An inspection hole of Ø20 in the side of a robot's gear case has to be closed, and opened now and then with a hand tool. Round it is a milled pad with four M4 threads, 8 mm deep, at 24 mm fore and aft and 19 mm above and below the hole's centre. The flat reaches 31 mm forward, 31 mm back, where a bolt's bay cuts into it, and 26 mm up and down from that centre. A rubber gasket, 1 mm thick and squeezed to 0.8, lies between. Behind it is the gears' grease, without pressure; outside there are only dust and the odd knock. Make 400 a year.

With no pressure to hold, the cover only has to stay flat between its screws and survive knocks. I cut it by laser from 3 mm 5052 sheet, which resists corrosion, and paint it.

It is 60 × 50 mm. That stays inside the pad, by 1 mm at its tightest edges, so the gasket is backed everywhere and no edge overhangs to be caught. The corners have a 4 mm radius.

Four 4.5 mm holes match the M4 threads, 48 × 38 mm apart, with 6 mm from their centres to the edge. The middle stays closed. The plate is symmetrical both ways, so it can't be fitted wrongly.

CAD program (build123d, mm):

```python
"""Pad cover.

The inspection hole's centre is at x = -185, y = 1; -x is forward and +y is up. The face at z = 0 lies on the gasket.
"""

import math
from collections import namedtuple
from build123d import *

CLEAR = {3: 3.4, 4: 4.5, 5: 5.5, 6: 6.6, 8: 9, 10: 11, 16: 17.5}
CENTRE = [(0, 0)]


def point(axis, level, u, v):
    return {"x": (level, u, v), "y": (u, level, v), "z": (u, v, level)}[axis]


def grid(us, vs):
    return [(u, v) for u in us for v in vs]


def shifted(spots, *centres):
    return [(u + cu, v + cv, *rest) for cu, cv in centres for u, v, *rest in spots]


def oblong(u0, u1, v0, v1, radius=0):
    return [(u0, v0, radius), (u1, v0, radius), (u1, v1, radius), (u0, v1, radius)]


def bends(corners):
    """For each corner: the ways in and out, and the angle between them (left is positive)."""
    spots = [complex(*c[:2]) for c in corners]
    ways = [(b - a) / abs(b - a) for a, b in zip(spots, spots[1:] + spots[:1])]
    return [(p, a, b, math.atan2((b / a).imag, (b / a).real)) for p, a, b in zip(spots, ways[-1:] + ways, ways)]


def arcs(corners):
    """For each corner: its arc's start, middle, end and centre, and its angle."""
    out = []
    for (p, a, b, turn), corner in zip(bends(corners), corners):
        radius = corner[2] if len(corner) > 2 else 0
        reach = radius * math.tan(abs(turn) / 2)
        centre = p - a * reach + a * 1j * math.copysign(radius, turn)
        out.append((p - a * reach, centre + (p - centre) / abs(p - centre) * radius if radius else p, p + b * reach, centre, turn))
    return out


def face_of(corners, to_space):
    spot = lambda p: to_space(p.real, p.imag)
    edges, rounds = [], arcs(corners)
    for (start, middle, end, _, _), following in zip(rounds, rounds[1:] + rounds[:1]):
        if abs(end - start) > 1e-6:
            edges.append(Edge.make_three_point_arc(spot(start), spot(middle), spot(end)))
        if abs(following[0] - end) > 1e-6:
            edges.append(Edge.make_line(spot(end), spot(following[0])))
    return Face(Wire(edges))


def cross_section(axis, level, corners):
    return face_of(corners, lambda u, v: point(axis, level, u, v))


def slab(axis, corners, start, end, mode=Mode.ADD):
    return extrude(cross_section(axis, start, corners), abs(end - start), point(axis, math.copysign(1, end - start), 0, 0), mode=mode)


def rods(axis, d, start, end, at=CENTRE, mode=Mode.ADD):
    circles = [Face(Wire.make_circle(d / 2, Plane(point(axis, start, *p), z_dir=point(axis, 1, 0, 0)))) for p in at]
    return extrude(circles, abs(end - start), point(axis, math.copysign(1, end - start), 0, 0), mode=mode)


def holes(axis, d, start, end, at=CENTRE):
    return rods(axis, d, start, end, at, Mode.SUBTRACT)


PAD_AT = (-185, 1)
PAD_T = 3
PAD_SIZE = oblong(PAD_AT[0] - 30, PAD_AT[0] + 30, PAD_AT[1] - 25, PAD_AT[1] + 25, 4)
PAD_SCREWS = shifted(grid((-24, 24), (-19, 19)), PAD_AT)
Sheet = namedtuple("Sheet", "outline t holes windows drilled reamed", defaults=([], [], []))
PAD_COVER = Sheet(PAD_SIZE, PAD_T, [(CLEAR[4], PAD_SCREWS)])
sheet = PAD_COVER

with BuildPart() as plate:
    slab("z", sheet.outline, 0, sheet.t)
    for corners in sheet.windows:
        slab("z", corners, 0, sheet.t, Mode.SUBTRACT)
    for d, at, *_ in sheet.holes + sheet.drilled + sheet.reamed:
        holes("z", d, 0, sheet.t, at)

result = plate.part
```
